In an unmanned helicopter, this part carries the fuel tank and the spray pump between two upright side plates whose inner faces are 140 mm apart. Measured from its middle, with x forward, the plates offer M5 screws at x = −175, −60, 35 and 175, 13 mm above its underside; once the frame is closed, no spanner reaches their inner ends. The tank (220 × 120 mm, 2.3 kg full) stands on top from x = −180 to 40, under two 20 mm straps at x = −100 and −10 that pass beneath the part. The pump (0.4 kg) hangs below on four M4 screws, 60 mm square about x = 145. A pump controller sits on top with M4 screws at x = 91, y = 2 and 58, and cables pass down at x = 145, y = ±49, in grommets for 20 mm holes. Fuel, spray and vibration reach it. 200 a year.

The load is under 3 kg, spread over a wide area, so a folded sheet does the job without tooling. I use 2 mm 5052-H32, which folds well and resists the spray, laser-cut and anodised.

- A U section, 380 mm long and 140 mm wide, reaches both plates. Its 22 mm lips point up, stiffen the web and take the side screws.
- The lips have 6.4 mm holes for clinch nuts. The nuts stay put, so the screws go in from outside after the frame is closed.
- Slots of 26 × 3 mm beside the tank let the straps run over it and under the web.
- Two 56 mm holes under the tank take out about 26 g where nothing is fixed.
- The cable holes are 20 mm, to suit the grommets that keep leads off the cut edge.

The edges are broken, since hands, straps and hoses touch them.

CAD program (CadQuery, mm):

```python
"""Floor tray, built about its middle, with its underside on z = 0. The tables below give x from the helicopter's mast, which stands 15 ahead of that middle."""

import cadquery as cq

PLATE_IN = 70
CLEARANCE = {3: 3.4, 4: 4.5, 5: 5.5, 6: 6.6}


def grid(xs, ys):
    return [(x, y) for x in xs for y in ys]


def channel(length, width, height, t):
    """A sheet-metal U along x, its web's underside on z = 0; bend radius t."""
    inside = (
        cq.Workplane("XY", origin=(0, 0, t))
        .box(length, width - 2 * t, height, centered=(True, True, False))
        .edges("|X and <Z")
        .fillet(t)
    )
    return (
        cq.Workplane("XY")
        .box(length, width, height, centered=(True, True, False))
        .edges("|X and <Z")
        .fillet(2 * t)
        .cut(inside)
    )


PUMP_FEET = grid((130 - 30, 130 + 30), (-30, 30))
TRAY_T, TRAY_LIP, TRAY_SCREW_Z, CLINCH_HOLE = 2, 22, 13, 6.4
x0, x1, xs = -205, 175, (-190, -75, 20, 160)  # from and to along x, and the x of its screws
FUEL_STRAPS = (-115, -25)
PUMP_CONTROLLER_EARS = grid((76,), (30 - 28, 30 + 28))
CABLE_HOLE, CABLE_WAYS = 20, grid((130,), (-49, 49))

middle = (x0 + x1) / 2


def flat(places):
    return [(x - middle, y) for x, y in places]


# The holes and slots in the tray's web
cutouts = (
    cq.Workplane("XY")
    .pushPoints(flat(grid(FUEL_STRAPS, (-60.75, 60.75))))
    .slot2D(26, 3)
    .pushPoints(flat(PUMP_CONTROLLER_EARS + PUMP_FEET))
    .circle(CLEARANCE[4] / 2)
    .pushPoints(flat(grid((-160, -70), (0,))))
    .circle(56 / 2)
    .pushPoints(flat(CABLE_WAYS))
    .circle(CABLE_HOLE / 2)
    .extrude(TRAY_T)
)

screw_holes = (
    cq.Workplane("XZ", origin=(0, PLATE_IN, 0))
    .pushPoints([(x - middle, TRAY_SCREW_Z) for x in xs])
    .circle(CLINCH_HOLE / 2)
    .extrude(2 * PLATE_IN)
)

result = channel(x1 - x0, 2 * PLATE_IN, TRAY_LIP, TRAY_T).cut(cutouts).cut(screw_holes)
```
